A clockwork motor is stopped by a flat slide, 1.5 mm thick, that moves 6.5 mm along a brass plate. Two of these parts guide it, each through a slot 4.2 mm wide, and its ends of travel bear on them with up to 20 N. A curved spring washer, 9 mm outside with a 4.2 mm hole, lies on the slide and must be held at a height of 0.7 mm, where it presses with 4.5 N. The plate is 1.2 mm thick with a 3.1 mm hole. There is 6 mm of room above its face and 1.2 mm below its underside. The motor works dry at up to 300 °C and is never taken apart. With two in a product, 40,000 are needed a year.

The washer's height has to be right without adjustment, so a shoulder sets it: 1.5 mm of slide plus 0.7 mm of washer makes 2.2 mm. The shoulder is 4 mm in diameter, with 0.2 mm of play in the slot.

Above it a 7.2 mm head, 1.2 mm thick, overlaps the washer's hole by 1.5 mm all round. The top is 3.4 mm above the plate, well inside the room. Below it a 3 mm tenon passes through the plate and is set to a round head 4.6 mm across and 0.7 mm high, which leaves 0.5 mm free underneath. The step from 4 to 3 mm takes the setting force, so the slide isn't clamped.

It is cold headed from 304 wire, which is soft enough to set and needs no coating in the heat.

The part in OpenSCAD (millimetres):

```openscad
// Shoulder rivet, drawn as set. It is headed with a straight tenon about 2.05 mm long, whose end forms the round head.

$fn = 96;

// shoulder and head
RIVET_D = 4;
RIVET_TENON = 3;
RIVET_HEAD = 7.2;
RIVET_HEAD_H = 1.2;
WASHER_H = 0.7;
STRIP = 1.5;  // thickness of the slide
PLATE_T = 1.2;

shoulder = STRIP + WASHER_H;
grip = PLATE_T;
height = 0.7;
diameter = 4.6;
radius = (pow(diameter, 2) / 4 + pow(height, 2)) / (2 * height);
arc_angle = asin(diameter / 2 / radius);
arc_steps = 24;
fillet_r = 0.5;
fillet_steps = 24;

rotate_extrude()
    polygon(concat(
        // round head
        [for (i = [0 : arc_steps - 1])
            let (a = arc_angle * i / arc_steps)
            [radius * sin(a), -grip - height + radius * (1 - cos(a))]],
        [
            [diameter / 2, -grip],
            [RIVET_TENON / 2, -grip],
            [RIVET_TENON / 2, 0],
            [RIVET_D / 2, 0],
            [RIVET_D / 2, shoulder],
            [RIVET_HEAD / 2, shoulder]
        ],
        // rounded top edge
        [for (i = [0 : fillet_steps])
            let (a = 90 * i / fillet_steps)
            [RIVET_HEAD / 2 - fillet_r * (1 - cos(a)),
             shoulder + RIVET_HEAD_H - fillet_r * (1 - sin(a))]],
        [[0, shoulder + RIVET_HEAD_H]]
    ));
```
